An air hose and a signal cable, about 14 mm thick together, run down through the middle of a greased wrist gearbox. They need a lining that keeps them off the gears, and grease off them. Plants will add leads of their own, so leave as much room inside as you can.

Heights from the upper face of the tool flange, which turns with the lining:
- Flange: 56 mm bore, 12 mm deep, chamfered 0.8 mm at both ends. Nothing may stand out below it.
- Gearbox parts with a 64 mm bore surround it from 0 to 101, and from 34 up they turn much faster than it does; above them 72 mm is free.
- The housing's top is at 150. A shaft seal 58 × 80 × 8 sits just under it, from 142 to 150.

Speed against the seal is at most 51 rev/min. The lining carries no load but the cables' rubbing. 500 a year.

At its lower end the tube must hold itself, and at its upper end serve as the seal's track. Those two diameters fix the outside, and the rest is room for cables.

It is turned from C45 and blackened. The lowest 12 mm are 56.04 across, a press fit in the flange that fills its bore and stands out nowhere. Above, the tube is 58 mm, and the same diameter runs in the seal. The step can't stop it on the flange's upper face: its flat is 57 mm across, and the chamfer of the flange's bore opens to 57.6 mm. Pressed down until the chamfers meet, the tube would sink 0.3 mm too far and stand out below, so it is pressed in against a flat stop held level with the bore's lower end. The gears' 64 mm bore clears it by 3 mm all round.

The bore is 50 mm straight through, far more than the 14 mm bundle needs. The wall is 3 mm in the press fit and 4 mm above, stiff enough to turn true. At 166 mm long, it ends 4 mm above the housing, so the seal's lip never runs near the edge. Both ends are chamfered where the hose enters and leaves.

The upper end also has to pass through the seal's lip, and a 0.5 mm chamfer there could cut the lip or fold it over. So the outside of its top 4 mm tapers from 58 down to 54 mm, which, with the bore's 0.5 mm chamfer, leaves a 1.5 mm wall at the very end. The taper starts level with the housing's top, clear of the lip. The seal's track is ground without feed, to Ra 0.2 to 0.8, since a surface left as turned wears the lip.

The model, in build123d:

```python
"""Cable tube of the wrist's turning axis, J4. z = 0 is the tube's lower end; the flange's upper face is at z = 12."""

import math
from collections import namedtuple
from build123d import *

FLANGE_Z = -160
ORIGIN = (0, 0)
STOCK, SKIM = 4, 2  # on cast faces that are milled; that are spot-faced
TIGHT = 0.04
PITCH = {3: 0.5, 4: 0.7, 5: 0.8, 6: 1, 8: 1.25, 10: 1.5, 12: 1.75, 16: 2, 20: 2.5, 24: 3}
CLEAR = {3: 3.4, 4: 4.5, 5: 5.5, 6: 6.6, 8: 9, 10: 11, 12: 13.5, 16: 17.5, 20: 22}
SINK = {CLEAR[d]: round(2.24 * d, 2) for d in (5, 8)}  # ISO 10642
POINT = 118  # a drill's point angle, in degrees
DRILLED = 20  # up to this size, a turned piece's hole is left as drilled
Hollow = namedtuple("Hollow", "d height case_h pilot case_circle hub carrier_circle bore sleeve gear_z screw ratio module pinion wheel face")
J4_REDUCER = Hollow(222, 58, 54, 182, 202, 156, 126, 64, 100, 95, 6, 32.54, 2, 38, 87, 18)  # 74.5:1
Bearing = namedtuple("Bearing", "bore d width")
J4_SEAL = Bearing(58, 80, 8)
WRIST_Z = (-82, 10)


def polar(r, angle, about=(0, 0)):
    return about[0] + r * math.cos(math.radians(angle)), about[1] + r * math.sin(math.radians(angle))


def joined(arcs, close=True):
    """A wire of arcs (start, middle, end) or corners (one point), with straights between them."""
    edges = []
    for k, arc in enumerate(arcs):
        if len(arc) == 3:
            edges.append(Edge.make_three_point_arc(*arc))
        following = arcs[(k + 1) % len(arcs)][0]
        if (close or k + 1 < len(arcs)) and (following - arc[-1]).length > 1e-6:
            edges.append(Edge.make_line(arc[-1], following))
    return Wire(edges)


def path(corners, close=False):
    """A line through corners (x, y) or (x, y, radius)."""
    arcs = []
    for k, corner in enumerate(corners):
        here = Vector(corner[:2])
        if len(corner) < 3 or not corner[2]:
            arcs.append([here])
            continue
        a, b = ((Vector(corners[n % len(corners)][:2]) - here).normalized() for n in (k - 1, k + 1))
        half, r = math.acos(a.dot(b)) / 2, corner[2]
        arcs.append([here + a * (r / math.tan(half)), here + (a + b).normalized() * (r / math.sin(half) - r), here + b * (r / math.tan(half))])
    return joined(arcs, close)


def facing_up(wire):
    face = Face(wire)
    return face if face.normal_at().Z > 0 else -face


def outline(corners):
    return facing_up(path(corners, close=True))


def belt(circles):
    """The outline that wraps circles (x, y, r) anticlockwise; a negative radius is a hollow."""
    leave = []
    for (x0, y0, r0), (x1, y1, r1) in zip(circles, circles[1:] + circles[:1]):
        leave.append(math.degrees(math.atan2(y1 - y0, x1 - x0) - math.acos((r0 - r1) / math.hypot(x1 - x0, y1 - y0))))
    arcs = []
    for k, (x, y, r) in enumerate(circles):
        turn = (leave[k] - leave[k - 1]) % 360 - (360 if r < 0 else 0)
        arcs.append([Vector(polar(r, leave[k - 1] + turn * f, (x, y))) for f in (0, 0.5, 1)])
    return facing_up(joined(arcs))


def prism(face, plane, start, end):
    """An outline on a plane, from start to end along its normal."""
    with BuildPart() as form:
        extrude(plane.offset(start) * face, end - start, dir=plane.z_dir)
    return form.part


def turned(profile):
    """A profile (radius, z) revolved about z."""
    with BuildPart() as form:
        revolve(Plane.XZ * outline(profile), Axis.Z)
    return form.part


def oval(at, length, width):
    """A slot along x."""
    reach = (length - width) / 2
    return belt([(at[0] - reach, at[1], width / 2), (at[0] + reach, at[1], width / 2)])


class Facing(namedtuple("Facing", "plane d inner stock", defaults=(0, STOCK))):
    """A round face, cleared to its diameter."""

    def cutters(self):
        return [Solid.make_cylinder(self.d / 2, self.stock + 1, self.plane)]


class Spots(namedtuple("Spots", "holes d stock", defaults=(SKIM,))):
    """A spot face for a washer round each of these holes."""

    def cutters(self):
        return [at * Solid.make_cylinder(self.d / 2, self.stock + 1) for at in self.holes.places()]


class Bore(namedtuple("Bore", "plane d depth cored lead fit above", defaults=(0, 1, "H7", 0))):
    """A seat with a lead-in chamfer, opened from a cored hole. above: how high the metal beside it stands."""

    def cutters(self):
        r = self.d / 2
        mouth = [(r, -self.lead), (r + self.lead, 0)] if self.lead else [(r, 0)]
        return [self.plane.location * turned([(0, -self.depth), (r, -self.depth), *mouth, (0, 0)])]


class Dish(namedtuple("Dish", "plane d sunk", defaults=(0,))):
    """A conical seat with a drill point's angle, d across at its rim. sunk: how far the rim lies under the face."""

    def depth(self, d=0):
        return (self.d - d) / 2 / math.tan(math.radians(POINT / 2))

    def cutters(self):
        return [self.plane.location * turned([(0, -self.depth() - self.sunk), (self.d / 2, -self.sunk), (self.d / 2, STOCK), (0, STOCK)])]


class Rebate(namedtuple("Rebate", "plane d outer depth")):
    """A ring that is cut away to leave a pilot of diameter d."""

    def cutters(self):
        r = self.d / 2
        return [self.plane.location * turned([(r, -self.depth), (self.outer / 2, -self.depth), (self.outer / 2, 0), (r - 1, 0), (r, -1)])]


class Holes(namedtuple("Holes", "plane points d depth kind sunk above fine", defaults=("drill", None, 0, None))):
    """Drilled, "sink" (countersunk), "ream", "tap" (blind) or "tap through" holes. sunk: diameter and depth of a counterbore; above: the metal over the face; fine: a fine pitch."""

    def pitch(self):
        return self.fine or PITCH[self.d]

    def tap_drill(self):
        return round(self.d - self.pitch() + 0.001, 1)

    def places(self, lift=0):
        return [self.plane.location * Pos(x, y, lift) for x, y in self.points]

    def cutters(self):
        steps = [(self.sunk[0] / 2, self.sunk[1])] if self.sunk else []
        steps.append((self.d / 2, self.depth))
        if self.kind == "tap":
            steps.append((self.tap_drill() / 2, self.depth + 3 * self.pitch()))
        profile = [(0, self.above)]
        for r, depth in steps:
            profile += [(r, profile[-1][1]), (r, -depth)]
        if self.kind == "sink":
            profile[1:2] = [(SINK[self.d] / 2, 0), (self.d / 2, (self.d - SINK[self.d]) / 2)]
        hole = turned([*profile, (0, profile[-1][1])])
        return [at * hole for at in self.places()]


class Slot(namedtuple("Slot", "plane length width depth")):
    """A slot with round ends, along the plane's x."""

    def cutters(self):
        return [prism(oval(ORIGIN, self.length, self.width), self.plane, -self.depth, 1)]


def machine(features):
    """Cuts the features into the part that is being built: faces, then bores, then holes."""
    for kind in (Facing, Spots, Rebate, Bore, Dish, Slot, Holes):
        cutters = [c for f in features if isinstance(f, kind) for c in f.cutters()]
        if cutters:
            add(cutters, mode=Mode.SUBTRACT)


class Round(namedtuple("Round", "start outside inside chamfer bore_chamfer cone", defaults=((), 0.8, 0, (None, 0)))):
    """A turned piece along z from start. outside and inside: steps (diameter, up to z); an inside diameter of 0 is solid. bore_chamfer adds to the inner ones.
    cone: the number of an outside step that rises from the one before as a cone, and the z at which it is full."""

    def line(self, inner=False):
        """The corners (radius, z) of the outside or the inside, each edge chamfered."""
        steps = (self.inside or [(0, self.outside[-1][1])]) if inner else self.outside
        sign, c, points, z0 = -1 if inner else 1, self.chamfer + inner * self.bore_chamfer, [], self.start
        for k, (d, z1) in enumerate(steps):
            first, last = ((d > DRILLED or not inner) and (n not in range(len(steps)) or sign * (d - steps[n][0]) > 2 * c) for n in (k - 1, k + 1))
            if k == self.cone[0] and not inner:
                first, z0 = False, self.cone[1]
            points += [(d / 2 - sign * c, z0), (d / 2, z0 + c)] if first else [(d / 2, z0)]
            points += [(d / 2, z1 - c), (d / 2 - sign * c, z1)] if last else [(d / 2, z1)]
            z0 = z1
        return points

    def solid(self):
        return turned(self.line() + self.line(True)[::-1])


FLANGE_T = WRIST_Z[0] - J4_REDUCER.height - FLANGE_Z
TOOL_RECESS = 8
J4_TUBE = Round(0, [(56 + TIGHT, FLANGE_T - TOOL_RECESS), (J4_SEAL.bore, 166)], [(50, 166)], 0.5)
TRACK_TOP, TIP_D = WRIST_Z[1] - FLANGE_Z - TOOL_RECESS, 54  # level with the housing's top; across the tube's upper end
# The seal's track, the 8 mm below TRACK_TOP, is ground without feed to Ra 0.2 to 0.8.
# Above it a taper leads into the seal's lip. This is what is turned off there, drawn on by 1 mm past both ends of the taper.
J4_LEAD_IN = turned([(J4_SEAL.bore / 2 + 0.5, TRACK_TOP - 1), (J4_SEAL.bore / 2 + 0.5, 167), (TIP_D / 2 - 0.5, 167)])
sizes = J4_TUBE
features = ()
groove = J4_LEAD_IN

with BuildPart() as piece:
    add(sizes.solid())
    if groove:
        add(groove, mode=Mode.SUBTRACT)
    machine(features)

result = piece.part
```
